Each end of an overhead crane's girder hangs under a carriage. This part sits on top of the girder's end and makes the joint to the carriage's saddle.

- Datum: centre of the joint, x along the girder, y across it.
- Below: the girder's upper flange, stainless, 90 mm wide and 8 mm thick. It runs past the joint by 75 mm.
- Above: a flat saddle, 150 mm in x and 200 mm in y, with M12 threads at x ±30, y ±75, and two 8 mm pin holes at (−50, −38) and (50, 38).
- The girder hangs from the saddle: 9.7 kN downwards at worst.
- The pins hold the carriage square to the girder and must not be able to fall into the room.
- The girder is welded, so expect some distortion.
- Cleanroom, wiped with alcohol. 10 needed yearly.

The saddle's threads lie 30 mm outside the girder's flange, so the joint needs a plate that is wider than the flange. I cut it from 10 mm stainless by laser, 130 × 200 mm, and weld it on. Bolts then go up through 13.5 mm holes from below, beside the flange.

At the flange's edge each wing carries half the load, 4.85 kN, with a lever of 30 mm. The section there is 130 × 10 mm and has no holes: 145,500 / 2,167 = 67 MPa.

The two pin holes lie at y ±38, over the flange. It closes them from below, so a loose pin stays put.

Welding would move finished holes. The pin holes are therefore cut undersize and reamed to 8 mm through the bolted saddle afterwards. The cost is that each seat then belongs to one saddle.

The model, in FreeCAD:

```python
"""Girder seat."""

import FreeCAD as App
import Part
from FreeCAD import Vector


def grid(xs, ys):
    return [(x, y) for x in xs for y in ys]


def both(size):
    return -size, size


CLEAR = {3: 3.2, 4: 4.5, 5: 5.5, 6: 6.6, 8: 9, 10: 11, 12: 13.5, 18: 18.5, 20: 20.5, 32: 32.5}
SEAT, SEAT_T = (130, 200), 10
SEAT_BOLTS, SEAT_DOWELS, SEAT_DOWEL = grid(both(30), both(75)), [(-50, -38), (50, 38)], 8  # the dowels stand on the flange, and cannot drop out
size = SEAT
t = SEAT_T
holes = [(CLEAR[12], SEAT_BOLTS), (SEAT_DOWEL, SEAT_DOWELS)]
corner = 5

piece = Part.makeBox(size[0], size[1], t, Vector(-size[0] / 2, -size[1] / 2, 0))
upright = [e for e in piece.Edges if e.BoundBox.ZLength > t / 2]
piece = piece.makeFillet(corner, upright)
for d, places in holes:
    for x, y in places:
        piece = piece.cut(Part.makeCylinder(d / 2, t + 2, Vector(x, y, -1)))

result = piece
Part.show(result)
```
